After the ball is in, this piece closes a small plastic ball valve for good and forms its upper port. All distances are from the ball's centre, along the flow.

- Valve body: PP, 23 mm outside, rim at 15 mm. Its bore is 19.4 mm, widened to 21 mm over the last 1.5 mm below the rim. A step at 6.35 mm must not be touched.
- Upper seat: 13.6 mm across, from 6.6 to 8.2 mm, with a 10 mm lip to 9.0 mm. A 10 x 1.5 mm O-ring round the lip is to be squeezed 0.3 mm.
- Port: takes a 1/4-18 NPT male nipple, drawn 1.5 turns past hand tight, 7.9 mm deep. A wrench must be able to hold this end.
- Flow bore: 7.94 mm.
- The joint to the body must be airtight at 0.9 bar of vacuum.
- The maker has no unscrewing cores.
- 20,000 a year.

Only like plastics weld well, so this is PP like the body. The weld is a shear joint: a band 0.35 mm proud on each side melts into the bore over 1.5 mm, and the flash goes into the widened rim. The welder's horn bears on the flange at 17 mm, so the weld lies within 5 mm of it. The flange lands on the body's rim, which fixes the depth and with it the O-ring's squeeze.

The spigot ends at 6.6 mm, 0.25 mm clear of the step, and its nose is 0.6 mm smaller in radius to find the bore. The seat's recess is 13.85 mm wide with its floor at 9.4 mm.

Outside is a hexagon, 19 mm across flats and 8 mm long, for the wrench. A two-plate mould parts under the flange. The tapered port, 12.5 mm deep, is moulded plain and its thread cut on the lathe.

The model, in CadQuery:

```python
"""Valve retainer."""

from math import atan, cos, degrees, pi, radians, sin, tan
import cadquery as cq

DRAFT = 1.0
PLAY = 0.25
PIPE_D, PITCH, TAPER, CREST, ROOT = 12.13, 1.411, 1 / 16, 0.36, 0.39
HAND_TIGHT, WRENCH_TURNS = 5.79, 1.5  # 1/4-18 NPT; the turns past hand tight wedge the two tapers, whose PTFE tape isn't drawn
SOCKET_D, SOCKET_TURNS, SOCKET_L = PIPE_D - WRENCH_TURNS * PITCH * TAPER, (-1.75, 6.25), 12.5
GROOVE_RIM = 0.41  # pitches; past every crest, and short of the sharp vee
NIPPLE_IN = HAND_TIGHT + WRENCH_TURNS * PITCH
VALVE_D, VALVE_HALF, VALVE_END, END_AF, END_D = 23.0, 17.0, 25.0, 19.0, 20.6
ORIFICE = 7.94
ROOM_HALF = 6.6
SPIGOT_D = 19.4
RETAINER_T = 2.0
WELD_BITE = 0.35
WELD_L = 1.5
TRAP_L = 1.5
SEAT_D = 13.6
SEAT_BACK = 8.2
SEAT_SQUEEZE = 0.3
RING_CORD = 1.5
BODY_TOP, RECESS_FLOOR = VALVE_HALF - RETAINER_T, SEAT_BACK + RING_CORD - SEAT_SQUEEZE


def revolved(points):
    """Revolves (radius, z) points about Z."""
    return cq.Workplane("XZ").polyline(points).close().revolve(360, (0, 0, 0), (0, 1, 0))


def thread_r(z, rise):
    """The socket thread's radius at z from the male's tip, so many pitches outside its pitch line."""
    return (SOCKET_D + z * TAPER) / 2 + rise * PITCH


def groove(first, last):
    """The socket thread's groove from one turn to another, counted along +z from the male's tip."""
    start, turns = first * PITCH, round(last - first)
    helix = cq.Wire.makeHelix(
        PITCH, turns * PITCH, thread_r(start, 0), cq.Vector(0, 0, start), angle=degrees(atan(TAPER / 2))
    ).Edges()[0]
    path = cq.Wire.assembleEdges(
        [helix.trim(helix.paramAt(k / turns), helix.paramAt((k + 1) / turns)) for k in range(turns)]
    )
    corners = (ROOT, -1), (ROOT, 1), (-GROOVE_RIM, 1), (-GROOVE_RIM, -1)
    profile = [(thread_r(start, h), start + side * PITCH * (0.25 - h * tan(pi / 6))) for h, side in corners]
    cut = cq.Workplane("XZ").polyline(profile).close().sweep(path, isFrenet=True)
    return cut.rotate((0, 0, 0), (0, 0, 1), 360 * first - 90)


def socket():
    """The room of the valve's upper port: seat recess, orifice, and the taper bore for its thread"""
    tip, floor, recess = VALVE_END - NIPPLE_IN, VALVE_END - SOCKET_L, (SEAT_D + PLAY) / 2
    return revolved([
        (0, VALVE_END),
        (thread_r(NIPPLE_IN, ROOT) + 0.2, VALVE_END),
        (thread_r(NIPPLE_IN - 1, -CREST), VALVE_END - 1),
        (thread_r(floor - tip, -CREST), floor),
        (ORIFICE / 2 + 0.05, floor),
        (ORIFICE / 2, RECESS_FLOOR),
        (recess, RECESS_FLOOR),
        (recess, ROOM_HALF + 0.5),
        (recess + 0.5, ROOM_HALF),
        (0, ROOM_HALF),
    ])


def valve_end():
    """The hexagon at one end of the valve."""
    corner_r = END_AF / 2 / cos(pi / 6)
    corners = [(corner_r * cos(radians(a)), corner_r * sin(radians(a))) for a in range(30, 390, 60)]
    hexagon = (
        cq.Workplane("XY", origin=(0, 0, VALVE_HALF))
        .polyline(corners)
        .close()
        .extrude(VALVE_END - VALVE_HALF, taper=DRAFT)
    )
    return hexagon.intersect(revolved([
        (0, VALVE_HALF),
        (END_D / 2, VALVE_HALF),
        (END_D / 2 - 0.15, VALVE_END - 1),
        (END_AF / 2 - 0.5, VALVE_END),
        (0, VALVE_END),
    ]))


threaded = True

# The welder's horn bears on the flange, which stops on the body; the band just under it melts into the bore
band, foot = SPIGOT_D / 2 + WELD_BITE, BODY_TOP - TRAP_L - WELD_L
spigot = revolved([
    (0, ROOM_HALF),
    (SPIGOT_D / 2 - 0.6, ROOM_HALF),
    (SPIGOT_D / 2 - 0.15, ROOM_HALF + 0.6),
    (SPIGOT_D / 2 - 0.08, foot - 0.4),
    (band, foot),
    (band, BODY_TOP),
    (VALVE_D / 2, BODY_TOP),
    (VALVE_D / 2, VALVE_HALF),
    (0, VALVE_HALF),
])
retainer = valve_end().union(spigot).cut(socket())
if threaded:
    retainer = retainer.cut(groove(*SOCKET_TURNS).translate((0, 0, VALVE_END - NIPPLE_IN)))

result = retainer
```
